Two belt pulleys stand beside a mixer, and the side of their guard that faces the machine must keep fingers out of the nips. Take as datum the midpoint between two M6 tapped holes, 300 mm apart on a level line in an upright steel face. Both pulley axes are 226 mm above it: the 257 mm pulley 235 mm to one side, with a 60 mm boss, and the 147 mm one 114.5 mm to the other, with a 70 mm boss. The pulleys' inner faces are 28 mm out from the steel face, and their bosses point inward. The smaller pulley slides 30 mm either way to tighten the belts. An outer cover shares the two screws. 300 a year, outdoors.

The sheet has to lie flat at its screws yet run close behind the pulleys, so it is folded in a step. The lower leg sits on the steel face; two bends carry the rest 21 mm outward, to 4 mm from the pulleys.

It is 3 mm S235, laser cut, with two holes tapped M5 and two bends of 4 mm inside radius, then painted. That needs no welding. The sheet is 488 mm wide and rises past the top of the larger pulley.

Each boss gets a slot with 4 mm clearance at its sides. The smaller pulley's is 78 mm wide and 60 mm longer than that, to follow the tightening travel. The larger one's is 68 mm wide and opens through the sheet's edge, which ends 9 mm beyond that pulley's axis. Two 6.6 mm holes take the M6 screws, which also hold the cover.

The smaller pulley's slot can't keep fingers out by itself. With that pulley slid 30 mm outward, the slot reaches 99 mm from its axis toward the larger pulley and the rim only 73.5 mm, which leaves an opening 25.5 mm wide within a finger's reach of the nips. So the sheet carries a sliding plate behind the slot, on two tapped M5 holes 55 mm from the slot's middle toward the larger pulley and 50 mm above and below the axis.

The plate is a piece of its own, asked of its designer in this size: 3 mm S235, painted, 115 mm long and 125 mm high, with a half-round notch of 39 mm radius in the middle of one end, to fit round the boss. Its two slots are 5.5 mm wide and lie 50 mm above and below the notch's centre; the centres of their ends are 25 and 85 mm from the notched end, which gives the 60 mm of travel. With the pulley fully outward, the plate still passes the end of the sheet's slot by 16 mm. Two M5 x 8 screws hold it from behind, and their tips stop 2 mm short of the pulley. After each tightening the plate is set 4 mm from the boss. The mixer mustn't run without it.

The part in FreeCAD (millimetres):

```python
"""Guard back, lying down: the origin is the datum between the screws, +x is up, +z points out to the pulleys, and the larger pulley is on +y."""

import FreeCAD as App
import Part
from FreeCAD import Vector

RAIL = {"type": "channel", "w": 180, "h": 68, "wall": 7}
SEAT = {"type": "channel", "w": 100, "h": 48, "wall": 5}
M6_HOLE = 6.6
M5_TAP_HOLE = 4.2  # cut to this size, then tapped M5
STAND_L = 1520
STAND_H = 720
SHAFT_Y = 540
BLOCK_H = 68
SHAFT_Z = STAND_H + SEAT["h"] + BLOCK_H
REDUCER_H = 185
MODULE = 2
PINION_TEETH = 17
WHEEL_TEETH = 133
REDUCER_CENTRES = MODULE * (PINION_TEETH + WHEEL_TEETH) / 2
SHIM_T = 3
SHELF_X = (STAND_L + RAIL["w"]) / 2
SHELF_Z = SHAFT_Z - REDUCER_H - SHIM_T
BELT_ABOVE = 3.5
PULLEY_W = 44
PULLEY_X = 990
LARGE_PULLEY, LARGE_BOSS_D = 250, 60
SMALL_BOSS_D = 70
BELT_CENTRES = 349.5
INPUT_Y = SHAFT_Y + REDUCER_CENTRES
MOTOR_Y = INPUT_Y + BELT_CENTRES
BASE_TAKE_UP = 60
GUARD_T, GUARD_L, GUARD_DROP, GUARD_SCREWS = 3, 490, 38, 300  # round the belts and all four nips
GUARD_GAP, GUARD_PAST = 4, 10  # it ends just past the large pulley's axis, too close to the rim for a finger
GUARD_X, GUARD_Y, GUARD_MIDDLE = SHELF_X + RAIL["w"] / 2, INPUT_Y - GUARD_PAST + GUARD_L / 2, SHAFT_Z - SHELF_Z + GUARD_DROP
GUARD_R = LARGE_PULLEY / 2 + BELT_ABOVE + GUARD_GAP + GUARD_T / 2
BACK_DEPTH = PULLEY_X - PULLEY_W / 2 - GUARD_GAP - GUARD_T / 2 - GUARD_X
GUARD_LOW, GUARD_HIGH = GUARD_MIDDLE - GUARD_R, GUARD_MIDDLE + GUARD_R
PLATE_SCREWS_AT, PLATE_SCREWS = 55, 100  # for the sliding plate: from the middle of the smaller pulley's slot, and their pitch
BACK_WINDOWS = [(GUARD_MIDDLE, GUARD_Y - INPUT_Y + GUARD_PAST, 2 * GUARD_PAST, LARGE_BOSS_D + 2 * GUARD_GAP),
                (GUARD_MIDDLE, GUARD_Y - MOTOR_Y, BASE_TAKE_UP, SMALL_BOSS_D + 2 * GUARD_GAP)]  # slots for the pulleys' bosses: place, length, width


def bend_radius(thickness):
    return thickness + 1


def edges_at(shape, middles):
    return [e for e in shape.Edges if any(e.CenterOfMass.isEqual(m, 0.001) for m in middles)]


# The step between the two legs, and the faces of the upper leg
step_left = GUARD_LOW + GUARD_GAP - GUARD_T / 2
step_right = step_left + GUARD_T
back_bottom = BACK_DEPTH - GUARD_T / 2
back_top = BACK_DEPTH + GUARD_T / 2

# Sheet with square bends; its first leg lies on z = 0
width = GUARD_L - 2
profile = Part.makePolygon([
    Vector(x, -width / 2, z)
    for x, z in [
        (-20, 0),
        (step_right, 0),
        (step_right, back_bottom),
        (GUARD_HIGH - GUARD_T, back_bottom),
        (GUARD_HIGH - GUARD_T, back_top),
        (step_left, back_top),
        (step_left, GUARD_T),
        (-20, GUARD_T),
        (-20, 0),
    ]
])
sheet = Part.Face(profile).extrude(Vector(0, width, 0))

# Outsides of the bends, then insides
outsides = [Vector(step_right, 0, 0), Vector(step_left, 0, back_top)]
sheet = sheet.makeFillet(bend_radius(GUARD_T) + GUARD_T, edges_at(sheet, outsides))
insides = [Vector(step_left, 0, GUARD_T), Vector(step_right, 0, back_bottom)]
sheet = sheet.makeFillet(bend_radius(GUARD_T), edges_at(sheet, insides))

# Two screw holes in the first leg
for y in (-GUARD_SCREWS / 2, GUARD_SCREWS / 2):
    sheet = sheet.cut(Part.makeCylinder(M6_HOLE / 2, GUARD_T, Vector(0, y, 0)))

cut_z = BACK_DEPTH - GUARD_T
for x, y, length, size in BACK_WINDOWS:
    r = size / 2
    low, high = y - length / 2, y + length / 2
    right_low, right_high = Vector(x + r, low, cut_z), Vector(x + r, high, cut_z)
    left_low, left_high = Vector(x - r, low, cut_z), Vector(x - r, high, cut_z)
    outline = Part.Wire([
        Part.LineSegment(right_low, right_high).toShape(),
        Part.Arc(right_high, Vector(x, high + r, cut_z), left_high).toShape(),
        Part.LineSegment(left_high, left_low).toShape(),
        Part.Arc(left_low, Vector(x, low - r, cut_z), right_low).toShape(),
    ])
    window = Part.Face(outline).extrude(Vector(0, 0, 2 * GUARD_T))
    sheet = sheet.cut(window)

# Two tapped holes for the plate that closes the smaller pulley's slot
for dx in (-PLATE_SCREWS / 2, PLATE_SCREWS / 2):
    place = Vector(GUARD_MIDDLE + dx, GUARD_Y - MOTOR_Y + PLATE_SCREWS_AT, cut_z)
    sheet = sheet.cut(Part.makeCylinder(M5_TAP_HOLE / 2, 2 * GUARD_T, place))

result = sheet
Part.show(result)
```
